- Fixes the plate that a cable arm clips to, at the rear end of a server rail. Two rivets, 24 apart across the rail, hold each plate.
- Stack: the rail's steel web, 1.2 thick, and the plate on top, also 1.2.
- A telescoping bracket slides along the web's other face, 0.3 away, and must never catch.
- The arm hangs 30 N across the rail, 31.5 behind the rivets.
- Set last, with the rail otherwise complete.
- 400,000 a year, dry indoor air.

Only 0.3 is free on the bracket's side, so the head has to lie flush. I give it a 90° countersunk head 4.5 across. It is 0.75 deep, which leaves 0.45 of the 1.2 web straight below it.

The load is small. The arm's 30 N makes 39 N lengthwise and 15 N across on each rivet, about 42 N together, or 6 MPa in a 3 mm shank. The size is set by handling and a firm clamp, not by strength.

The tail goes through both sheets and is upset on the plate's side, 4.5 across and 0.5 high, where the nearest sliding piece stays more than 1 clear. The rivet is cold-headed from soft C10C wire, so it upsets without cracking, and zinc plated.

The model, in CadQuery:

```python
"""Prong rivet."""

import cadquery as cq

T_PLATE = 1.2
RIVET_D = 3
COUNTERSINK_D = 4.5


def rivet_tail(grip, staked=True):
    r, head_r, head_h = RIVET_D / 2, 2.25, 0.5
    return [(r, -grip), (head_r, -grip), (head_r, -grip - head_h)] if staked else [(r, -grip - head_h * (head_r / r) ** 2)]


grip = 2 * T_PLATE
staked = True
profile = [(COUNTERSINK_D / 2, 0), (RIVET_D / 2, (RIVET_D - COUNTERSINK_D) / 2), *rivet_tail(grip, staked)]

result = (
    cq.Workplane("XZ")
    .polyline([(0, profile[0][1]), *profile, (0, profile[-1][1])])
    .close()
    .revolve(360, (0, 0, 0), (0, 1, 0))
)
```
